This part carries a tilting ring and its servo, and joins them to a rocket airframe or stands on a bench. Take the centre of its underside as datum, z up. The airframe has a 75 mm bore and four M4 holes at 90°, at z = 9.5 mm. The ring tilts 10° each way about an axis along x at z = 81 mm. Its lugs end at x = ±27.3 mm and carry screws with 4 mm shoulders, 6 mm long, under 7 mm heads; its underside passes 10 mm above the axis. The frame of a second servo hangs from it, at y < 0 and x = 2.5 to 26.5 mm, and swings down to z = 21.7 mm. The servo that this part holds points its shaft to −x at y = 21, z = 56.5 mm, with its ears seated at x = −10.5 mm. Its 40 × 20 mm case spans z = 26.5 to 66.5 mm, up to 27 mm deep behind the ears, with ear holes at 48 × 10 mm. Its lead leaves the case's upper end at x = 10.5 mm, in a boot 6 mm wide and 3 mm high. Thrust is 30 N at up to 10° of tilt about x and about y, and the servo's rod pulls or pushes up to 58 N. Five are needed a year, for dry use.

The part must hold two pivots in line, brace a servo and plug into a tube. At five a year I print it in PETG, seat down, with support under the servo's shelf and roof, then ream both pivots together to 4.05 mm.

The seat is 74.7 mm across and 19 mm high, with a 2.5 mm wall. At a full 75 mm it would have no play in the 75 mm bore and might not go in; this size leaves 0.3 mm. Flats and pads thicken it where the M4 screws form their threads in 3.3 mm pilots.

The uprights are 6 mm thick and 27 mm wide. Full side force on one, 30 × sin 10° = 5.2 N, gives about 3 MPa beside the truss openings. Their tops end 7 mm above the axis, so even square corners would clear the ring at 10°: 7 cos 10° + 13.5 sin 10° = 9.2 mm, under 10.

The servo slides in from the open back to a lip. Crush ribs at both ends of its window take the endwise part of the rod's force, and three struts tie the cradle to an upright. The post behind the servo is 5.5 mm thick: about 52 N of the rod's pull is endwise and lifts the roof at the front ribs, 25.3 mm from the post's middle, so 52 × 25.3 / (22.5 × 5.5² / 6) = 12 MPa. A 3.5 mm post would see 27 MPa, about all that PETG holds between printed layers.

CAD program (build123d, mm):

```python
"""Base."""

import math
from build123d import *

LOW = (Align.CENTER, Align.CENTER, Align.MIN)
SIDES = (-1, 1)
PITCH_Z = 81  # pitch axis above the desk, along x
PIVOT_HEAD_H = 1.8
PIVOT_HOLE = 4.05
PITCH_JOURNAL_L = 6
SPOT_FACE_D = 7.5
END_PLAY = 0.2
LEAD_IN = 0.4
SERVO_L, SERVO_W = 40, 20
SERVO_AXIS = 10  # output from the nearer end
SERVO_MID = SERVO_AXIS - SERVO_L / 2
EAR_PITCH = 48
EAR_SPREAD = 10
SERVO_PLAY, SERVO_END_PLAY = 0.3, 0.5  # at the lip, and at each end of the window, which is 41 long
SERVO_ROOM = 27  # behind the ears' seat, so that a standard case of 26.7 fits too
SERVO_RIB_R = 0.8  # crush ribs at both ends of the window bear on the case and take the rod's force
SERVO_LEAD_Z = -21
LEAD_WAY_W = 6.6
EAR_PILOT = 2
EAR_PILOT_DEPTH = 10.5
EAR_SCREWS = [(SERVO_MID + s * EAR_PITCH / 2, -s * EAR_SPREAD / 2) for s in SIDES]  # one diagonal
BASE_D, BASE_H, BASE_WALL = 74.7, 19, 2.5  # seat for a 75 mm airframe, with 0.3 of play
BASE_FLAT = 23  # the bore's flats, under the uprights
PAD_W, PAD_Y = 13, 31.5
AIRFRAME_PILOT, AIRFRAME_LEAD_IN = 3.3, 0.7  # for four thread-forming M4 screws through the airframe
UPRIGHT_X, UPRIGHT_T, UPRIGHT_W, UPRIGHT_TOP = 27.5, 6, 27, 88
SHOULDER_R, UPRIGHT_BEVEL = 8, 1.6
FOOT_W, FOOT_Z, FOOT_TOP = 39, 22, 28
TRUSS_W, TRUSS_Z, TRUSS_BAY, TRUSS_BAYS, TRUSS_RIB = 10, 23, 26.5, 2, 1.4
PITCH_SERVO_AT = (-10.5, 21, 56.5)
CRADLE_Y, CRADLE_BACK = 8.5, 31
SHELF_Z, CRADLE_TOP, CRADLE_POST = 12, 73, 22  # leaves a post of 5.5 behind the servo, for the rod's pull
POST_LIP, POST_BEVEL = 4, 1.5
CRADLE_RIB_XS = (-6, 3)
STRUT_ZS, STRUT_H, STRUT_T = (38, 47.5, 62), 3.5, 3
PITCH_PAD = UPRIGHT_X - END_PLAY
PITCH_SEAT = Location(Plane(PITCH_SERVO_AT, x_dir=(0, 0, 1), z_dir=(-1, 0, 0)))


def spot(place, *at):
    """A point of a placed frame."""
    return (place * Pos(*at)).position


def way(place, *along):
    """A direction of a placed frame."""
    return spot(place, *along) - place.position


def facing(at, normal):
    return Location(Plane(at, z_dir=normal))


def bore(at, outward, d, depth, lead_in=LEAD_IN):
    """A flat-bottomed hole with a chamfered mouth, to subtract."""
    with BuildPart(mode=Mode.PRIVATE) as tool:
        with BuildSketch(Plane.XZ):
            Polygon((0, 0), (0, -depth), (d / 2, -depth), (d / 2, -lead_in), (d / 2 + lead_in, 0), align=None)
        revolve(axis=Axis.Z)
    return facing(at, outward) * tool.part


def pivot_hole(at, outward, depth):
    """A pivot's bearing, from the spot face under the screw's head, to subtract."""
    with BuildPart(mode=Mode.PRIVATE) as tool:
        Cylinder(SPOT_FACE_D / 2, PIVOT_HEAD_H, align=LOW)
        add(bore((0, 0, 0), (0, 0, 1), PIVOT_HOLE, depth, 0.3))
    return facing(at, outward) * tool.part


def crush_rib(at, length):
    """A round rib from a point toward +y, with a pointed lead-in at each end."""
    with BuildPart(mode=Mode.PRIVATE) as rib:
        with BuildSketch():
            Polygon((0, 0), (SERVO_RIB_R, 2), (SERVO_RIB_R, length - 2), (0, length), align=None)
        revolve(axis=Axis.Y)
    return Pos(at) * rib.part


sx, sy, sz = PITCH_SERVO_AT
middle = sz + SERVO_MID
floor, roof = (middle + s * (SERVO_L / 2 + SERVO_END_PLAY) for s in SIDES)
heel = sx + SERVO_ROOM
cheek = sy - SERVO_W / 2 - SERVO_PLAY
lead_x = sx - SERVO_LEAD_Z + 1
with BuildPart() as upright:
    with BuildSketch(Plane.YZ.offset(UPRIGHT_X)) as outline:
        half = [(FOOT_W / 2, BASE_H / 2), (FOOT_W / 2, FOOT_Z), (UPRIGHT_W / 2, FOOT_TOP), (UPRIGHT_W / 2, UPRIGHT_TOP)]
        Polygon(*half, *[(-y, z) for y, z in reversed(half)], align=None)
        fillet(outline.vertices().group_by(Axis.Y)[-1], SHOULDER_R)
    extrude(amount=UPRIGHT_T)
    chamfer(upright.faces().sort_by(Axis.X)[-1].edges().filter_by_position(Axis.Z, BASE_H / 2 + 1, UPRIGHT_TOP + 1), UPRIGHT_BEVEL)
    chamfer(upright.faces().sort_by(Axis.X)[0].edges().group_by(Axis.Z)[-1], LEAD_IN)
    with BuildSketch(Plane.YZ.offset(UPRIGHT_X)) as truss:  # truss of crossed ribs
        with Locations(*[(0, TRUSS_Z + (k + 0.5) * TRUSS_BAY) for k in range(TRUSS_BAYS)]):
            Rectangle(TRUSS_W, TRUSS_BAY)
            for s in SIDES:
                Rectangle(TRUSS_RIB, TRUSS_BAY * 1.2, rotation=s * math.degrees(math.atan2(TRUSS_W, TRUSS_BAY)), mode=Mode.SUBTRACT)
        fillet(truss.vertices(), 0.5)
    extrude(amount=UPRIGHT_T, mode=Mode.SUBTRACT)
with BuildPart() as base:
    with BuildSketch() as room:
        Circle(BASE_D / 2 - BASE_WALL)
        Rectangle(2 * BASE_FLAT, BASE_D, mode=Mode.INTERSECT)
        with Locations(*[(0, s * (PAD_Y + PAD_W / 2)) for s in SIDES]):
            Rectangle(PAD_W, PAD_W, mode=Mode.SUBTRACT)
        fillet(room.vertices(), 1)
    opening = extrude(amount=BASE_H, mode=Mode.PRIVATE)
    Cylinder(BASE_D / 2, BASE_H, align=LOW)
    chamfer(base.edges().filter_by(GeomType.CIRCLE), LEAD_IN)
    add(opening, mode=Mode.SUBTRACT)
    with PolarLocations(0, 2):
        add(upright.part)
    with BuildSketch(Plane.XZ.offset(-CRADLE_Y)) as cradle:  # open at the back, where the pitch servo slides in
        Polygon((-BASE_FLAT, SHELF_Z), (BASE_FLAT, SHELF_Z), (BASE_FLAT, BASE_H), (CRADLE_POST, BASE_H), (CRADLE_POST, CRADLE_TOP), (sx, CRADLE_TOP),
                (sx, roof), (heel, roof), (heel, floor), (sx, floor), (sx, BASE_H), (-BASE_FLAT, BASE_H), align=None)
        fillet(cradle.vertices().group_by(Axis.Y)[-1].sort_by(Axis.X)[-1], 3)
    extrude(amount=CRADLE_Y - CRADLE_BACK)
    chamfer([edge for edge in base.edges().filter_by(Axis.X).filter_by_position(Axis.Z, floor - 1, roof + 1) if edge.center().Y > sy], LEAD_IN)
    for x in CRADLE_RIB_XS:
        for s in SIDES:
            add(crush_rib((x, cheek, middle + s * (SERVO_L / 2 + SERVO_RIB_R)), SERVO_W - 1))
    with BuildSketch(Plane.XY.offset(floor)):  # bevelled lip that the case stops on
        Polygon((heel, CRADLE_Y), (heel, cheek), (heel - POST_LIP, cheek), (heel - POST_LIP, CRADLE_Y + POST_BEVEL), (heel - POST_BEVEL, CRADLE_Y), align=None)
    extrude(amount=roof - floor)
    with Locations((sx + 1.5, CRADLE_Y, (BASE_H + floor) / 2)):  # rib beside the lower ear
        Box(3, 1.6, floor - BASE_H)
    with Locations((lead_x, CRADLE_Y, (roof + CRADLE_TOP) / 2)):  # pad that backs the lead's notch
        Box(6, 2, CRADLE_TOP - roof)
    with Locations(*[((CRADLE_POST + UPRIGHT_X) / 2, CRADLE_Y + STRUT_T / 2, z) for z in STRUT_ZS]):
        Box(UPRIGHT_X - CRADLE_POST, STRUT_T, STRUT_H)
    with Locations((lead_x, sy - LEAD_WAY_W / 2, roof)):  # way out for the servo's lead
        Box(LEAD_WAY_W, SERVO_W, CRADLE_TOP, align=(Align.CENTER, Align.MIN, Align.MIN), mode=Mode.SUBTRACT)
    Cylinder(BASE_D / 2, UPRIGHT_TOP, align=LOW, mode=Mode.INTERSECT)
    for k in range(4):
        out = way(Rot(0, 0, 90 * k), 1, 0, 0)
        add(bore(out * BASE_D / 2 + Vector(0, 0, BASE_H / 2), out, AIRFRAME_PILOT, BASE_D / 2 - BASE_FLAT + 1, AIRFRAME_LEAD_IN), mode=Mode.SUBTRACT)
    for s in SIDES:
        add(pivot_hole((s * (PITCH_PAD + PITCH_JOURNAL_L - END_PLAY), 0, PITCH_Z), (s, 0, 0), UPRIGHT_T), mode=Mode.SUBTRACT)
    for x, y in EAR_SCREWS:
        add(bore(spot(PITCH_SEAT, x, y, 0), (-1, 0, 0), EAR_PILOT, EAR_PILOT_DEPTH), mode=Mode.SUBTRACT)

result = base.part
```
